- Purpose: carry one signal from an RJ45 plug's blade to the circuit board, pressing on the blade with about 1 N or more.
- Datum: x from the port's centre, y down from the jack's roof, z forward from its rear.
- Front support: a groove 0.6 wide at x 3.57, roof at y 1.13, closed at z 18.4.
- Rest for the free end: a slot 0.6 wide at x 3.57, floor at y 4.83 from z 11.7 to 12.7, climbing behind that to y 4.13 at z 11.0. The plug enters from the front and lifts this end 0.35–0.8 mm, usually 0.6.
- Holder: a ribbed hole at x 4.445, z 3.95, y 9.0–11.75, with 0.41 between its ribs.
- Board: top at y 13.5, 1.6 thick, hole 0.9; project 1–3 mm below it.
- The next contact lies 1.02 away at the plug; keep 0.5 clear.
- 1.5 A, 30 milliohms at most, 750 matings, -40 to +85 C.
- 2 million a year.

A lift of 0.6 mm is large for so short a spring. Between the front groove and the rest there is room for 5.8 mm of beam; alone, in 0.45 mm wire, it would reach 1,300 MPa, against a yield of about 800. I therefore let the whole wire flex: 5.5 mm of upright leg above the holder, a run of 13.4 mm, the bend and the beam.

It is phosphor bronze in spring temper, plated with nickel and a gold flash, and formed from the reel. One wire from blade to board needs no joint, and its 29 mm of path take about 21 milliohms.

The run slopes 9 degrees away from the roof, which gives it room to bow, and fans out from x 3.57 to 4.445. The front bend, of 0.6 radius, bears on the groove's roof. Held up by the rest, the beam then drops at about 26 degrees, so the plug slides under it. Both ends are chamfered 0.1. The tail ends 1.4 below the board.

A beam that touched the rest without pressing on it would be too weak. At about 1.3 N per mm of lift, the lowest blade would meet only 0.5 N and the usual one 0.8 N, where 1 N is needed. The front bend is therefore formed 4.4 degrees more open, so that the free end, before assembly, stands 0.4 mm lower than the rest allows, and the rest holds it up under load. The blades then meet 1.0 to 1.6 N, and the wire reaches 790 MPa under the highest, barely below its yield.

CAD program (CadQuery, mm):

```python
"""Contact 1."""

import math
import cadquery as cq

DRAFT = 0.5
SEAT = 13.5
PEG_Z = 10.3
TAIL_STEP = 1.27
TAIL_TIP = SEAT + 3
FRONT_ROW, REAR_ROW = PEG_Z - 6.35, PEG_Z - 8.89
POSITIONS = [(i - 4.5) * TAIL_STEP for i in range(10)]  # the outer two stay empty
REAR = 0.3
ROOF_Y = 1.0
GROOVES_Z = (15.6, 18.4)
WIRE, WIRE_R, POINT, CONTACT_PITCH = 0.45, 0.6, 0.1, 1.02
GROOVES = [(4.5 - i) * CONTACT_PITCH for i in range(10)]  # the outer two stay empty
COMB_X = GROOVES[1:-1]  # contact 1 lies at +x: on the left, seen from the mouth with the latch down
GROOVE_ROOF = ROOF_Y + (GROOVES_Z[0] - REAR) * math.tan(math.radians(DRAFT))
NOSE_Y, NOSE_Z = GROOVE_ROOF + WIRE / 2 + WIRE_R, 17.3  # the centre of the bend, which bears on the groove's roof
RISE, RUN = 9, 8  # the run slopes away from the roof, so that all of it can bow; it fans out after this length
HEEL, BEAM, SLOPE = 1.5, 4.3, 26  # on its rest, the beam leaves the nose flat, then drops at this slope
PRELOAD = 4.4  # degrees by which the nose is formed more open, so that the rest holds the beam up under load


def contact_corners(n):
    """Contact n (1 to 8), about its nose and with its run along z: it rises from its tail's tip, fans in, and runs to the nose."""
    x, tail_x, row = COMB_X[n - 1], POSITIONS[-1 - n], FRONT_ROW if n % 2 else REAR_ROW
    c, s = math.cos(math.radians(RISE)), math.sin(math.radians(RISE))
    back = (NOSE_Z - WIRE_R * s - row) / c
    knee, drop = cq.Vector(tail_x, -WIRE_R, -back), TAIL_TIP - (NOSE_Y - WIRE_R * c + back * s)
    return [knee + cq.Vector(0, c, -s) * drop, knee, cq.Vector(x, -WIRE_R, -RUN), cq.Vector(x, -WIRE_R, 0)]


def make_contact(n):
    corners = contact_corners(n)
    x, kink, opening = corners[-1].x, math.radians(SLOPE - RISE + PRELOAD), math.radians(PRELOAD)
    c, s = math.cos(opening), math.sin(opening)
    nose_end = cq.Vector(x, WIRE_R * c, WIRE_R * s)
    heel = nose_end + cq.Vector(0, s, -c) * HEEL
    beam_end = heel + cq.Vector(0, math.sin(kink), -math.cos(kink)) * BEAM

    run = cq.Wire.makePolygon(corners).fillet(WIRE_R)
    nose = cq.Edge.makeThreePointArc(corners[-1], cq.Vector(x, 0, WIRE_R), nose_end)
    beam = cq.Wire.makePolygon([nose_end, heel, beam_end]).fillet(WIRE_R)
    path = cq.Wire.assembleEdges([*run.Edges(), nose, *beam.Edges()])

    return (
        cq.Workplane(cq.Plane(origin=corners[0], normal=corners[1] - corners[0]))
        .circle(WIRE / 2)
        .sweep(path)
        .faces("%PLANE")
        .edges()
        .chamfer(POINT)
    )


result = make_contact(1)
```
